The idle end of a robot vacuum's brush roller turns on a ball bearing, 5 by 11 by 5 mm, that is pressed into the roller flush with its end. A part is wanted that carries the bearing's inner ring in the frame's open end and comes out downward with the roller for cleaning. From the roller's axis, the frame's inside runs from 21.3 mm ahead to 21.5 mm behind, with sides leaning 0.6°, and up to a roof 20.9 mm above, with corner radii of 20.3 mm in front and 4 mm behind. A cover closes it 10.5 mm below the axis; a lip on the cover, 24 mm wide and 3 mm high, stands 0.2 mm outside the frame's end. The frame ends 4 mm outside the roller's end. A jam pushes with up to 7.5 N; hair and grit are everywhere. Yearly need: 50,000.

The frame's arch can do the locating, so the cap is a plate cut to that arch, 0.2 mm smaller all round, with a journal on it. The two unequal corner radii let it go in only one way and stop it turning, the cover's lip keeps it from sliding out endwise, and it needs no screw. Acetal, injection moulded, slides out easily even when gritty.

The plate is 2.5 mm thick and fills the frame's end flush. A shoulder 6.8 mm across and 1.5 mm high touches only the bearing's inner ring and keeps the plate off the turning roller. The journal is 5 mm long and 5.04 mm across, a light press in the bearing.

A 2.4 mm core hole from outside runs 3 mm into the journal and leaves a wall of about 1.4 mm there, so that it sinks less and keeps its fit. If a jam's 7.5 N acts at the bearing's middle, 2.5 mm out, the journal bends at under 2 MPa.

The part in FreeCAD (millimetres):

```python
"""Roller cap. The roller's axis runs along x at y = -22, z = 22.5, and its idle end is at x = 75; ahead is -y, up is +z."""

from math import radians, sin, tan

import FreeCAD as App
import Part
from FreeCAD import Vector

DRAFT, WALL, THIN = 0.6, 2.5, 2
BAY_FLOOR = 2.5
CASE_OUT = 14
ROLLER_D = 40
ROLLER_Y = -22
ROLLER_X = (-60, 75)
ROLLER_Z = BAY_FLOOR + ROLLER_D / 2
BRUSH_CASE_X = -77.5
FRAME_X, FRAME_Y, FRAME_Z = (BRUSH_CASE_X + CASE_OUT, 79), (-45.3, 1.5), (12, 45.4)


def outline(*corners):
    """A polygon; a corner (u, v, r) is rounded."""
    points = [Vector(0, c[0], c[1]) for c in corners]
    bends = []
    for i, (c, p) in enumerate(zip(corners, points)):
        if len(c) == 2:
            bends.append((p, None, p))
            continue
        r = c[2]
        back = (points[i - 1] - p).normalize()
        ahead = (points[(i + 1) % len(points)] - p).normalize()
        half = back.getAngle(ahead) / 2
        reach = r / tan(half)
        middle = p + (back + ahead).normalize() * (r / sin(half) - r)
        bends.append((p + back * reach, middle, p + ahead * reach))
    edges = []
    for (start, middle, end), following in zip(bends, bends[1:] + bends[:1]):
        if middle is not None:
            edges.append(Part.Arc(start, middle, end).toShape())
        edges.append(Part.LineSegment(end, following[0]).toShape())
    return Part.Face(Part.Wire(edges))


def taper(height, draft=DRAFT):
    return height * tan(radians(draft))


def tunnel(inset, bottom):
    (y0, y1), top = FRAME_Y, FRAME_Z[1] - inset
    lean = taper(top - FRAME_Z[0])
    return outline((y0 + inset, bottom), (y0 + inset + lean, top, 22.3 - inset), (y1 - inset - lean, top, 6 - inset), (y1 - inset, bottom))


def on_axis(x):
    return Vector(x, ROLLER_Y, ROLLER_Z)


x = FRAME_X[1]
inward = Vector(-1, 0, 0)

plate = tunnel(THIN + 0.2, FRAME_Z[0]).translated(Vector(x, 0, 0)).extrude(inward * WALL)
shoulder = Part.makeCylinder(6.8 / 2, x - WALL - ROLLER_X[1], on_axis(x - WALL), inward)
pin = Part.makeCylinder(5.04 / 2, 5, on_axis(ROLLER_X[1]), inward)
hole = Part.makeCone(2.4 / 2, 2.4 / 2 - taper(7), 7, on_axis(x), inward)

result = plate.multiFuse([shoulder, pin]).cut(hole).removeSplitter()
Part.show(result)
```
